Hold the outer ring of a servo motor's fixed bearing in its seat, without end play, so that the shaft cannot move along its axis.

The datum is the bearing's rear face. The outer ring is 62 mm outside, and the inner ring, which turns, is 40.4 mm outside. The surrounding iron hub is 90 mm across and ends 0.2 mm in front of the datum. It has four M5 threads on a 78 mm circle, 90 degrees apart. A 36 mm shaft shoulder turns in the middle. Behind the datum, 25 mm is free up to the winding, and a neck of about 117 mm surrounds the hub.

The shaft pushes rearwards with 200 N in use and 700 N while a hub is fitted. It is dry and about 100 °C inside. 2,000 a year.

Clamping is a job for a flat ring, laser cut from 4 mm S355 plate and zinc plated. The 55 mm bore leaves a 3.5 mm land on the outer ring and stays more than 7 mm clear of the inner one. The outside is 92 mm, so the rim reaches the hub's edge.

Because the bearing stands 0.2 mm proud, the screws bend the ring into a slight cone until its rim touches the hub. It then acts as a stiff spring that presses the bearing with several kilonewtons, far above 700 N. The cone's angle is 0.2 / 14 = 0.014, and the stress at the bore about 206,000 x 0.014 x 2 / 27.5 = 210 MPa, below the steel's 355. Plate of 7 mm would yield in the same place. Four 5.5 mm holes take the M5 screws.

CAD program (OpenSCAD, mm):

```openscad
// Bearing retainer.

$fn = 192;

retainer_d = 92;
retainer_bore = 55;
retainer_t = 4;
retainer_pcd = 78;
clear_m5 = 5.5;

module retainer() {
    linear_extrude(retainer_t)
        difference() {
            circle(d = retainer_d);
            circle(d = retainer_bore);
            for (a = [0:90:270])
                rotate(a)
                    translate([retainer_pcd / 2, 0])
                        circle(d = clear_m5);
        }
}

retainer();
```
